Current reaches a motor brush through its flexible pigtail. This small part closes the outer end of the brush's guide and passes the current from guide to pigtail.

- Guide: a flat brass ring, 14 mm outside, with an 11.2 mm mouth.
- Outside it, a cap with a 14 mm flat nose clamps the part down. The surrounding bore is 15 mm, and the space between guide and nose is 1 mm.
- Brush spring: 5.2 mm outside, 4.4 mm inside, pushing outward on the part's middle with 3.3 N. It must stay centred.
- Pigtail: 1.2 mm stranded copper, soldered in.
- 12 A for 30 s, 37 A for up to 5 s.
- It comes out together with the brush and spring at each change.
- 1,000 a year.

Brass C360 solders well, conducts and turns quickly, so the disc is turned from bar, drilled and parted off in one setting.

It is 14 mm across and 1 mm thick, matching the guide's end and filling the space under the cap. The contact ring between 11.2 and 14 mm has an area of about 55 mm², so even 37 A is only 0.7 A/mm². The 15 mm bore leaves 0.5 mm all round for dropping it in.

A pip on the inner face, 4.2 mm across and 1 mm high, enters the 4.4 mm spring and keeps it central. The 1.3 mm hole runs through both pip and disc, which gives the 1.2 mm pigtail 2 mm of soldered length. The outer face is plain, so the cap can turn against it while tightening.

The part in FreeCAD (millimetres):

```python
"""Contact disc. The pip seats the spring, and the pigtail is soldered into its hole."""

import FreeCAD as App
import Part
from FreeCAD import Vector

PIP_D = 4.2
PIP_H = 1
PIGTAIL_HOLE_D = 1.3
SLEEVE_COLLAR_D = 14
DISC_T = 1

disc = Part.makeCylinder(SLEEVE_COLLAR_D / 2, DISC_T)
pip = Part.makeCylinder(PIP_D / 2, PIP_H, Vector(0, 0, -PIP_H))
pigtail_hole = Part.makeCylinder(
    PIGTAIL_HOLE_D / 2, PIP_H + DISC_T + 2, Vector(0, 0, -PIP_H - 1)
)
disc = disc.fuse(pip).cut(pigtail_hole).removeSplitter()

result = disc
Part.show(result)
```
